Twenty of these wheels in each tracked vehicle roll on the inner face of its rubber belts, which makes 800 a year. The axle lies 70 mm above that face, and the next axle is 145 mm away. Seen from the belt's middle, the wheel runs between rows of rubber lugs that leave 52.5 to 103.5 mm free. It turns on two sealed bearings, 42 mm outside and 12 mm wide, at 57 to 69 and 86 to 98 mm. Speed is low, but a rock can put 2,850 N on a single wheel, and it works in mud, snow and standing water all its life.

At 800 a year a mould is worth having, and glass-filled nylon neither rusts nor needs paint. The axle height makes the wheel 140 mm across, which leaves 5 mm to the next one. It is 45 mm wide, with 2.5 and 3.5 mm to the lugs.

Rim, web and hub are walls of about 3.5 mm, so that they cool evenly. Draft is 1.5 degrees on the hub's outer wall and 0.6 to 1 on the rim, bearing sleeve, ribs and spokes, which asks for a well polished mould. Six ribs behind the web and three spokes on its face carry load from rim to hub. Inside corners between these walls have R2 and the rib roots R1.75, since glass-filled nylon cracks from sharp corners. The corners where the bearing seats meet the land between them have only R0.4, which the boring tool leaves, since the bearing's own 0.6 mm corner must clear it. Three windows let mud out.

Nylon swells in the wet and would let go of its bearings. The seats are therefore bored after moulding, to 41.7 mm, 0.3 under the bearing. A land 17 mm long and 1.3 to 1.5 mm high between them sets the bearings' spacing. A grip of 0.2 mm would do for damp air, but nylon soaked through in standing water can grow by 0.5% or more, which is 0.2 mm on the seat and would leave none; 0.3 mm leaves 0.1 mm. Pressed in dry, the bearing stretches its seat by 0.7%, and this nylon breaks at about 3%. Before the wheels are bored, one must be soaked until it gains no more weight, and its seats measured. If they grow by more than 0.2 mm, the bore must be made smaller by the excess. How the wheel takes the rock is to be tested.

CAD program (CadQuery, mm):

```python
"""Road wheel. Z is its axis: z = 0 is its back, 55 mm from the belt's middle, and z = 45 its face, toward the belt's edge."""

import math
import cadquery as cq

WHEEL_D = 140
WHEEL_W = 45
WHEEL_BEARING = (20, 27, 42, 12)  # 6004: bore, inner ring, outside, width
WHEEL_SEAT, WHEEL_SINK = 41.7, 2  # the seats are bored under the bearing's 42, since nylon swells in the wet
WHEEL_WALL, WHEEL_HUB_D, WHEEL_DRAFT = 3.5, 76, 1.5
WHEEL_CORNER_R, WHEEL_ROOT_R = 2, WHEEL_WALL / 2  # inside corners between its walls, and at the roots of spokes and ribs
WHEEL_SEAT_R = 0.4  # where the bearing seats meet the land between them; the bearing's own corner of 0.6 clears it
WHEEL_CRESTS = (4, WHEEL_W - 5)  # free edges of the ribs at the back, and of the spokes
WHEEL_PARTING = WHEEL_W - WHEEL_SINK - WHEEL_BEARING[3]
WHEEL_GAP = WHEEL_PARTING - WHEEL_SINK - WHEEL_BEARING[3]  # between its two bearings
WHEEL_WINDOW_R, WHEEL_WINDOW_W, WHEEL_WINDOW_ARC, WHEEL_SPOKES = 52, 14, 56, 3
WHEEL_DIMPLE_R, WHEEL_DIMPLE = 30, (3.5, 1)


def half_section(points, corners):
    """The sketch of a round piece, from (radius, z) points; corners gives radii for some of them, by number."""
    sketch = cq.Sketch().polygon([*points, points[0]])
    for k, radius in corners.items():
        sketch = sketch.vertices(cq.selectors.NearestToPointSelector((*points[k], 0))).fillet(radius).reset()
    return sketch


def fin(start, end, root, crest, taper):
    """A straight rib along X, from radius start to end, that narrows from z = root to z = crest."""
    thick = (WHEEL_WALL - 0.5) / 2
    thin = thick - abs(crest - root) * math.tan(math.radians(taper))
    return (
        cq.Workplane("YZ", origin=(start, 0, 0))
        .polyline([(-thick, root), (thick, root), (thin, crest), (-thin, crest)])
        .close()
        .extrude(end - start)
    )


slope, wall = math.tan(math.radians(WHEEL_DRAFT)), WHEEL_WALL
rim, hub, seat, part_z = WHEEL_D / 2, WHEEL_HUB_D / 2, WHEEL_SEAT / 2, WHEEL_PARTING
up, web, under, shoulder = WHEEL_W - part_z, part_z - wall, WHEEL_W - wall, part_z - WHEEL_GAP
bore, boss, band = seat - 1.5, seat + wall - 0.75, rim - wall - 0.4
section = [(seat + 0.6, 0), (boss, 0), (boss + under * slope / 2, under), (hub - wall, under), (hub - wall + (under - web) * slope, web), (band, web),
           (band + web * slope / 2, 0), (rim - 1.3, 0), (rim - 0.3, 1), (rim, part_z), (rim - 0.2, WHEEL_W - 1), (rim - 1.2, WHEEL_W), (band + up * slope / 2, WHEEL_W),
           (band, part_z), (hub + up * slope, part_z), (hub, WHEEL_W - 1), (hub - 1, WHEEL_W), (seat + 0.6, WHEEL_W), (seat, WHEEL_W - WHEEL_SINK),
           (seat, part_z), (bore, part_z), (bore + WHEEL_GAP * slope / 2, shoulder), (seat, shoulder), (seat, WHEEL_SINK)]
corners = {4: WHEEL_CORNER_R + wall, **{k: WHEEL_CORNER_R for k in (2, 3, 5, 13, 14)}, **{k: WHEEL_SEAT_R for k in (19, 22)}}
wheel = cq.Workplane("XZ").placeSketch(half_section(section, corners)).revolve(360, (0, 0, 0), (0, 1, 0))

# ribs at the back
above_web = cq.Workplane("XY", origin=(0, 0, part_z - 1)).circle(rim).circle(hub - 1).extrude(up + 1)
rib = fin(boss - 1, band + 2, under, WHEEL_CRESTS[0], 0.7).cut(above_web)
# spokes on the face
spoke = fin(hub - 1.5, band + 1.5, part_z, WHEEL_CRESTS[1], 1)
for k in range(WHEEL_SPOKES):
    angle = k * 360 / WHEEL_SPOKES
    for turn in (-14, 14):
        wheel = wheel.union(rib.rotate((0, 0, 0), (0, 0, 1), angle + turn))
    wheel = wheel.union(spoke.rotate((0, 0, 0), (0, 0, 1), angle))

wheel = (
    wheel.faces()
    .filter(lambda f: f.geomType() == "PLANE" and abs(f.normalAt().z) < 0.1)
    .edges()
    .filter(lambda e: all(abs(e.Center().z - z) > 0.01 for z in WHEEL_CRESTS))
    .fillet(WHEEL_ROOT_R)
)

# windows
window_top = part_z + 1
wide = WHEEL_WINDOW_W / 2
narrow = wide - (window_top - web) * math.tan(math.radians(2))
window = (
    cq.Workplane("XZ")
    .polyline([(WHEEL_WINDOW_R - wide, web), (WHEEL_WINDOW_R + wide, web), (WHEEL_WINDOW_R + narrow, window_top), (WHEEL_WINDOW_R - narrow, window_top)])
    .close()
    .revolve(WHEEL_WINDOW_ARC, (0, 0, 0), (0, 1, 0))
)
window_end = (
    cq.Workplane("XZ")
    .polyline([(WHEEL_WINDOW_R, web), (WHEEL_WINDOW_R + wide, web), (WHEEL_WINDOW_R + narrow, window_top), (WHEEL_WINDOW_R, window_top)])
    .close()
    .revolve(180, (WHEEL_WINDOW_R, 0, 0), (WHEEL_WINDOW_R, 1, 0))
)
window = window.union(window_end.mirror("XZ")).union(window_end.rotate((0, 0, 0), (0, 0, 1), WHEEL_WINDOW_ARC))
for k in range(WHEEL_SPOKES):
    middle = (k + 0.5) * 360 / WHEEL_SPOKES
    wheel = wheel.cut(window.rotate((0, 0, 0), (0, 0, 1), middle - WHEEL_WINDOW_ARC / 2))

result = (
    wheel.copyWorkplane(cq.Workplane("XY", origin=(0, 0, WHEEL_W)))
    .polarArray(WHEEL_DIMPLE_R, 0, 360, WHEEL_SPOKES)
    .hole(*WHEEL_DIMPLE)
)
```
